Behind a swing handle's spindle sits the piece that turns the door's cam and limits its travel to 90°.

Heights z are from the case's back, positive toward the front; radii are from the turning axis.

- Spindle end: 9.5 mm across four flats, corners rounded to 11.6 mm, from z 9.5 to its tip at z 2.5.
- Housing: rear face at z 9.5; allow 0.3 mm end play. Two stop walls stand opposite each other, radius 8.8 to 12 mm, their ends on one line through the axis. Free radius 12.4 mm.
- Back plate: z 0 to 2, with a 17.6 mm hole.
- Cam: 4 mm plate with an 8 mm square hole, front face at z -13, to be clamped by a 16 mm washer.
- One M4 screw from behind holds everything to the spindle.
- Torque 12 N m, also against the stops.
- Quantity: 12,000 a year.

Every feature here is a straight profile along one axis, in steps. That is what powder pressing does well, so the part is sintered steel, blackened, with no machining.

A 17 mm hub runs through the back plate. At the front, a 90° lug widens it to 12 mm radius. The stops leave it half a turn less its own angle, which is the required 90°. At 12 N m it meets a wall with 12,000 / 10.4 = 1,150 N, spread over 6.6 mm of height.

The socket is 9.56 mm across flats, 0.06 mm over the spindle, and its floor at z 2.5 seats on the spindle's tip. The hub's front then lies at z 9.2, which gives the end play.

At the rear, the 8 mm square stands 3.8 mm out of the hub's face, less than the cam is thick, so the washer clamps the cam and not the square. With its 4.3 mm screw hole, the square sees about 120 MPa in torsion.

The square's root has a 0.5 mm fillet. On a flat hub it catches the edge of the cam's hole and holds the cam up to 0.5 mm off. So the fillet is sunk into a recess round the square, 0.6 mm deep and 0.8 mm wide, pressed into the hub's rear face. It ends 0.1 mm below that face, and the cam seats on the hub.

The part in FreeCAD (millimetres):

```python
"""Drive."""

import math

import FreeCAD as App
import Part
from FreeCAD import Vector

WALL = 2
PIVOT_Y = 155.5
TURN = 90
JOURNAL_D = 12
THRUST_Z = 9.5
END_PLAY = 0.3
FLATS, FLATS_PLAY, SPINDLE_END_Z, DRIVE_Z = 9.5, 0.06, 2.5, THRUST_Z - END_PLAY
HUB_D = 17
STOP_R = 12
LUG_Z = WALL + 0.6
DRIVE_HOLE_D = 4.3
SQUARE, SQUARE_L, HUB_Z = 8, 3.8, -13  # 8 mm square seat for the door's cam, 4 thick
DRIVE_END_Z = HUB_Z - SQUARE_L
RECESS_W, RECESS_DEPTH = 0.8, 0.6  # round the square, sinks the fillet at its root clear of the cam


def sin(angle):
    return math.sin(math.radians(angle))


def cos(angle):
    return math.cos(math.radians(angle))


def polar(r, angle, z):
    """A point about the pivot's axis."""
    return Vector(r * cos(angle), PIVOT_Y + r * sin(angle), z)


def cylinder(d, z0, z1):
    """A cylinder on the pivot's axis."""
    return Part.makeCylinder(d / 2, z1 - z0, Vector(0, PIVOT_Y, z0))


def block(side, z0, z1):
    """A square block on the pivot's axis."""
    return Part.makeBox(side, side, z1 - z0, Vector(-side / 2, PIVOT_Y - side / 2, z0))


def round_upright(prism, r):
    """The prism with its upright edges filleted."""
    return prism.makeFillet(r, [e for e in prism.Edges if e.BoundBox.ZLength > 0.01])


def flats(z0, z1, more=0):
    """The spindle's end, and the drive's socket."""
    journal = cylinder(JOURNAL_D - 0.4 + more, z0, z1)
    return block(FLATS + more, z0, z1).common(journal)


def drive_plan(z0, z1):
    """The hub and its lug, which has half a turn less its own width to run in."""
    end = 180 - TURN
    hub_start, hub_end = polar(HUB_D / 2, 0, z0), polar(HUB_D / 2, end, z0)
    stop_start, stop_end = polar(STOP_R, 0, z0), polar(STOP_R, end, z0)
    outline = Part.Wire(
        [
            Part.LineSegment(hub_start, stop_start).toShape(),
            Part.Arc(stop_start, polar(STOP_R, end / 2, z0), stop_end).toShape(),
            Part.LineSegment(stop_end, hub_end).toShape(),
            Part.Arc(hub_end, polar(HUB_D / 2, end / 2 + 180, z0), hub_start).toShape(),
        ]
    )
    return round_upright(Part.Face(outline).extrude(Vector(0, 0, z1 - z0)), 0.4)


hub = cylinder(HUB_D, HUB_Z, DRIVE_Z)
recess = round_upright(
    block(SQUARE + 2 * RECESS_W, HUB_Z, HUB_Z + RECESS_DEPTH), 0.6 + RECESS_W
)
square = round_upright(block(SQUARE, DRIVE_END_Z, SPINDLE_END_Z), 0.6)

drive = hub.cut(recess).fuse(drive_plan(LUG_Z, DRIVE_Z)).fuse(square).removeSplitter()

# The root of the square, where it meets the recess's floor
reach, root_z = SQUARE / 2 + RECESS_W / 2, HUB_Z + RECESS_DEPTH
root = App.BoundBox(
    -reach, PIVOT_Y - reach, root_z - 0.1,
    reach, PIVOT_Y + reach, root_z + 0.1,
)
drive = drive.makeFillet(0.5, [e for e in drive.Edges if root.isInside(e.BoundBox)])

drive = drive.cut(flats(SPINDLE_END_Z, DRIVE_Z, FLATS_PLAY))
drive = drive.cut(cylinder(DRIVE_HOLE_D, DRIVE_END_Z, SPINDLE_END_Z))

result = drive
Part.show(result)
```
